In a drone's infrared obstacle sensor, light from the front emitter must leave through the window without leaking sideways to the receiver. The part sits directly behind the 1.2 mm window, in an opening of 20.2 × 13.1 mm with 2.8 mm corner radii. With the centre of the window's inner face as datum, the window has a 6.56 mm hole on centre. A lens of 4.2 mm diameter and 1.5 mm height must be held there, its flat back level with the datum. A 0.8 mm circuit board ends 1.1 mm behind the datum, with its top 1.75 mm above centre; the emitter is below it on the centre line, and the receiver above it, 5 mm to one side. Black glue seals the board's sides into rails of the housing, which stand above and below it, begin 1 mm behind the datum and leave 18 mm between them. There is no load beyond vibration. Yearly need: 100,000.

The window itself would carry light from emitter to receiver, so the beam has to cross it inside an opaque wall. A tube of 6.4 mm outside diameter does this. It passes the window's hole with 0.08 mm of play all round and ends 0.3 mm beyond the outer face.

Its 4.3 mm bore takes the lens, which rests on the plate round a 2.4 mm light hole and doesn't stand out of the tube. The plate is 19.95 × 12.85 × 1 mm and fills the opening, so little light gets past its edge before gluing.

The receiver looks through a slot of 6 × 2.4 mm above the board. Between slot and emitter, a lip 17.4 mm wide reaches back between the rails over the board's top edge, with a 0.1 mm gap, and closes the straight path there.

It is moulded in black, opaque ABS. All features lie along one direction, so the mould needs no slides.

CAD program (build123d, mm):

```python
"""Emitter hood. An opaque plate behind the window. Its tube leads the front emitter's light through the window, and the receiver looks through the slot over the board"""

from build123d import *

WALL = 1.2
HEAD_HALF = 11.3
HEAD_BOTTOM = 71.4
HEAD_TOP = 86.9
HEAD_R = 4
HEAD_Z = (HEAD_BOTTOM + HEAD_TOP) / 2
SENSOR_D = 4.2
TURRET_BOARD, TURRET_BOARD_Z = (19.6, 22.6, 0.8), 80.1
HOOD_THICK, HOOD_TUBE_D, RECEIVER_X = 1, 6.4, 5
TURRET_BOARD_TOP = TURRET_BOARD_Z + TURRET_BOARD[2]
PANE = (2 * (HEAD_HALF - WALL) - 0.15, HEAD_TOP - HEAD_BOTTOM - 2 * WALL - 0.15, HEAD_R - WALL)

over_board = TURRET_BOARD_TOP + 0.1 - HEAD_Z
with BuildPart() as hood:
    with BuildSketch():
        RectangleRounded(PANE[0] - 0.1, PANE[1] - 0.1, PANE[2])
        Circle(1.2, mode=Mode.SUBTRACT)
        with Locations((RECEIVER_X, over_board + 2.2)):
            RectangleRounded(6, 2.4, 0.8, mode=Mode.SUBTRACT)
    extrude(amount=-HOOD_THICK)
    with BuildSketch():
        Circle(HOOD_TUBE_D / 2)
        Circle(SENSOR_D / 2 + 0.05, mode=Mode.SUBTRACT)
    extrude(amount=WALL + 0.3)
    with BuildSketch(Plane.XY.offset(-HOOD_THICK)):  # a lip over the board's edge
        with Locations((0, over_board + 0.5)):
            Rectangle(2 * (HEAD_HALF - 2.6), 1)
    extrude(amount=-1.2)

result = hood.part
```
